On the outside of a hollow steel wall with a 10 mm skin, a copper bar for welding current is carried on two insulators. They stand 80 mm apart on a horizontal line, are 32 mm in diameter, and each has an M10 stud 14 mm long that must screw in fully. The space behind the skin is hard to reach. Bar and cables hang on the insulators, and a tug on a cable may add 300 N. The wall is painted, and 60 machines are built each year.

A 14 mm stud does not suit a 10 mm skin: it would come through, with only 10 mm of thread holding. A pad welded on the outside gives the depth without piercing the wall.

I saw it from 50 by 15 mm S235 flat, 140 mm long. The 15 mm takes the whole stud with 1 mm to spare. The width leaves 9 mm on each side of the insulator for paint and a weld, and the length leaves 14 mm beyond each insulator.

The two M10 threads are 40 mm either side of the middle. They run right through the pad and are cut before it is welded on. Afterwards the wall would stop the tap, and its tapered tip, about 3 mm long even on a bottoming tap, would leave only some 12 mm of full thread for the 14 mm stud. The weld stays 20 mm away from the threads, and a screw in each keeps out spatter and paint.

The model, in FreeCAD:

```python
"""Bar pad."""

import FreeCAD as App
import Part
from FreeCAD import Vector

BAR_PAD = (140, 50, 15)
BAR_STEP = 80


def bores(shape, places, d, z0, z1):
    return shape.cut([Part.makeCylinder(d / 2, z1 - z0, Vector(x, y, z0)) for x, y in places])


BAR_HOLES = [(-BAR_STEP / 2, 0), (BAR_STEP / 2, 0)]

pad = Part.makeBox(*BAR_PAD, Vector(-BAR_PAD[0] / 2, -BAR_PAD[1] / 2, 0))
pad = bores(pad, BAR_HOLES, 10, 0, BAR_PAD[2])

result = pad
Part.show(result)
```
